Needed: 20,000 a year of the base that carries a motor encoder's spindle and boards, at up to 95 °C. Datum: front joint face on the axis, z rearward.

- Motor bracket in front: 75 mm bore, 2.9 mm deep; M3 threads at ±(16.5, 40.3); a 4 mm dowel at (−40.3, 16.5), 5.5 mm proud.
- Cover behind, joint at z = 10: 75 mm bore, 2.9 mm deep. Its four M3 screws pass through to the bracket at (25, 40) and its quarter turns.
- Seals: the mouth of each 75 mm bore is recessed to 79 mm, 1.15 mm deep, for a 1.5 mm O-ring that the base's spigot and joint face close in.
- Spindle: two bearings 8 × 16 × 5, 1 mm apart, the rear one ending at z = 12.5, their outer rings bonded. An 18.5 mm hub reaches z = −0.5 from the front, with a 10.4 mm nose to the bearings.
- Boards on z = 12.5: M2 screws at (±12, −21), with solder tails near (0, −24.5); three M2.5 screws on a 54 mm circle at 90, 210 and 330°.
- With the cover off, the base stays fixed. Refitted, it returns within 0.5°.

One casting in A380 can join two spigots, a bearing hub and screw ears, so I die-cast it and turn both sides. The spigots are 74.96 mm, which gives 0.04 mm of play in either neighbour.

The bearings sit in a 16.02 mm bore, with room for adhesive, against a lip at z = 1.5. The deck behind is 3.5 mm thick. Tapped holes for the boards go 7 mm deep, so bosses stand under them. A pocket 1.5 mm deep clears the solder tails.

To stay put without the cover, the base has two M3 screws of its own. Their heads sink into 6 mm bores in the ears, below the cover's joint. The dowel enters a slot 4.05 mm wide and 0.4 mm longer along the radius. The spigot alone centres the base, and the dowel only sets its angle: its 0.05 mm of play and the spigot's 0.04, at 43.5 mm from the axis, make 0.12°. The ears are cored to keep the casting's walls even. Their holes and cores stay outside an 80 mm circle, so both joint faces are unbroken over the O-rings' 79 mm recesses.

CAD program (CadQuery, mm):

```python
"""Encoder base."""

from math import atan2, cos, degrees, hypot, radians, sin, sqrt, tan
import cadquery as cq

BASE_L = 10
STOCK, DRAFT, CORE_DRAFT = 0.5, 1, 2                # die castings: machining stock, outer and inner draft
SPIGOT_PLAY = 0.04
NECK_R, NECK_PILOT_D, NECK_PILOT_L = 42, 75, 2.5
EAR_TOP, EAR_IN, EAR_OUT = 44.5, 11, 28.5
COVER_SCREW_AT = (25, 40)
COVER_SCREW_HOLE = 3.4
BASE_FIX_AT = (16.5, 40.3)
BASE_FIX_SEAT = 3
BASE_FIX_BORE = 6
DOWEL_D = 4
DOWEL_PLAY = 0.05
DOWEL_FLOAT = 0.2                                   # each way in the base's radial slot: the spigot centres, the dowel only clocks
SMALL_BEARING = (8, 16, 5)
PRELOAD_GAP = 1
DECK = BASE_L + NECK_PILOT_L                        # the base's rear face, from its front joint face
DECK_T, BASE_HUB_R, BASE_LIP_D = 3.5, 11.5, 14
HOLDER_PCD = 54
HOLDER_ANGLES = (90, 210, 330)
DETECTOR_SCREWS = [(-12, -21), (12, -21)]


def turn(point, angle):
    """A point turned about the origin."""
    a = radians(angle)
    return (point[0] * cos(a) - point[1] * sin(a), point[0] * sin(a) + point[1] * cos(a))


def around(points, count):
    """The points repeated at even angles about the origin."""
    return [turn(p, k * 360 / count) for k in range(count) for p in points]


def lean(length, angle):
    return length * tan(radians(angle))


def revolved(corners):
    """Half a section, turned about the axis; a corner is (r, z)."""
    return cq.Workplane("XZ").polyline(corners).close().revolve(360, (0, 0, 0), (0, 1, 0))


def neck_outline():
    """The outline that motor bracket, encoder base and cover share: a circle with four screw ears."""
    ear = [(EAR_OUT, sqrt(NECK_R ** 2 - EAR_OUT ** 2)), (EAR_OUT, EAR_TOP),
           (EAR_IN + 2, EAR_TOP), (EAR_IN, sqrt(NECK_R ** 2 - EAR_IN ** 2))]
    wire = cq.Workplane("XY").moveTo(*ear[0])
    for angle in (0, 90, 180, 270):
        for point in ear[1:]:
            wire = wire.lineTo(*turn(point, angle))
        wire = wire.threePointArc(turn((0, NECK_R), angle), turn(ear[0], angle + 90))
    outline = cq.Sketch().face(wire.close().val())
    # corners by their distance from the axis: both feet of an ear, then its two outer corners
    for distance, radius in ((NECK_R, 1), (hypot(*ear[1]), 2.5), (hypot(*ear[2]), 2)):
        outline = (
            outline.reset()
            .vertices()
            .filter(lambda v: abs(v.Center().Length - distance) < 1e-4)
            .fillet(radius)
        )
    return outline.reset()


def tapped_hole(d, pitch, thread, drilled):
    """A blind tapped hole that enters downwards at the origin: thread, tap drill and drill point."""
    core = (d - pitch) / 2
    return revolved([(0, 1), (d / 2, 1), (d / 2, -thread), (core, -thread), (core, -drilled),
                     (0, -drilled - lean(core, 20))])


COVER_SCREWS = around([COVER_SCREW_AT], 4)
HOLDER_SCREWS = [turn((HOLDER_PCD / 2, 0), a) for a in HOLDER_ANGLES]
BASE_FIXINGS = around([BASE_FIX_AT], 4)[:3]
DOWEL_AT = BASE_FIXINGS[1]
DOWEL_ANGLE = degrees(atan2(*DOWEL_AT[::-1]))
HOLDER_TAP = (2.5, 0.45, 5.5, 7)
DETECTOR_TAP = (2, 0.4, 5.5, 7)
NECK_SPIGOT_R = (NECK_PILOT_D - SPIGOT_PLAY) / 2
EAR_CORE, EAR_CORE_R = [(16, 39.6), (24.3, 35), (24.3, 39.8)], 2

NECK_FACE_R = 54
BASE_SEAT = DECK - 2 * SMALL_BEARING[2] - PRELOAD_GAP   # floor of the bearings' bore


def base_casting():
    """The encoder base as it leaves the die."""
    parting, lip, web = -STOCK, -NECK_PILOT_L - STOCK, DECK - DECK_T
    room_r = NECK_SPIGOT_R - 1.5
    casting = (
        cq.Workplane("XY", origin=(0, 0, parting))
        .placeSketch(neck_outline())
        .extrude(BASE_L + 2 * STOCK, taper=DRAFT)
    )
    spigots = cq.Workplane("XY", origin=(0, 0, lip)).circle(NECK_SPIGOT_R + STOCK).extrude(DECK + STOCK - lip)
    casting = casting.union(spigots)
    # room round the bearings' hub
    room = (
        revolved([(0, lip - 1), (room_r, lip - 1), (room_r - 0.5, web), (BASE_HUB_R + 0.4, web),
                  (BASE_HUB_R, BASE_SEAT - 1.2), (0, BASE_SEAT - 1.2)])
        .edges(cq.selectors.RadiusNthSelector(0)).fillet(0.5)
        .edges(">Z").fillet(1.5)
    )
    casting = casting.cut(room)
    # bosses under the tapped holes, and a pocket for the solder tails
    bosses = (
        cq.Workplane("XY", origin=(0, 0, web + 1))
        .pushPoints(HOLDER_SCREWS + DETECTOR_SCREWS)
        .circle(7 / 2)
        .extrude(-6.5, taper=CORE_DRAFT)
    )
    pocket = (
        cq.Workplane("XY", origin=(0, -20.5, DECK + 1))
        .placeSketch(cq.Sketch().rect(16, 14).vertices().fillet(2).reset())
        .extrude(-2.5, taper=5)
    )
    casting = casting.union(bosses).cut(pocket)
    # cored ears
    ear_core = (
        cq.Workplane("XY", origin=(0, 0, BASE_L + 1))
        .polyline(EAR_CORE).close()
        .offset2D(EAR_CORE_R, "arc")
        .extrude(-(BASE_L + 1 - BASE_FIX_SEAT - STOCK), taper=CORE_DRAFT)
    )
    for angle in (0, 90, 180, 270):
        casting = casting.cut(ear_core.rotate((0, 0, 0), (0, 0, 1), angle))
    return casting


BASE_FRONT = [(NECK_FACE_R, 0), (NECK_SPIGOT_R, 0), (NECK_SPIGOT_R, 0.3 - NECK_PILOT_L), (NECK_SPIGOT_R - 0.3, -NECK_PILOT_L)]
BASE_REAR = [(NECK_FACE_R, BASE_L), (NECK_SPIGOT_R, BASE_L), (NECK_SPIGOT_R, DECK - 0.3), (NECK_SPIGOT_R - 0.3, DECK)]
BASE_BORE_R = (SMALL_BEARING[1] + 0.02) / 2         # with play for the adhesive
BASE_BORE = [(BASE_BORE_R + 0.3, DECK), (BASE_BORE_R, DECK - 0.3), (BASE_BORE_R, BASE_SEAT),
             (BASE_LIP_D / 2, BASE_SEAT), (BASE_LIP_D / 2, -NECK_PILOT_L)]

base = (
    base_casting()
    .intersect(revolved([*BASE_REAR, *BASE_BORE, *BASE_FRONT[::-1]]))
    .copyWorkplane(cq.Workplane("XY", origin=(0, 0, BASE_L)))
    .pushPoints(COVER_SCREWS)
    .hole(COVER_SCREW_HOLE)
    .pushPoints(BASE_FIXINGS)
    .cboreHole(COVER_SCREW_HOLE, BASE_FIX_BORE, BASE_L - BASE_FIX_SEAT)
)
dowel_slot = (
    cq.Workplane("XY")
    .pushPoints([DOWEL_AT])
    .slot2D(2 * DOWEL_FLOAT + DOWEL_D + DOWEL_PLAY, DOWEL_D + DOWEL_PLAY, DOWEL_ANGLE)
    .extrude(BASE_FIX_SEAT)
)
base = base.cut(dowel_slot)
for places, tap in ((HOLDER_SCREWS, HOLDER_TAP), (DETECTOR_SCREWS, DETECTOR_TAP)):
    for x, y in places:
        base = base.cut(tapped_hole(*tap).translate((x, y, DECK)))

result = base
```
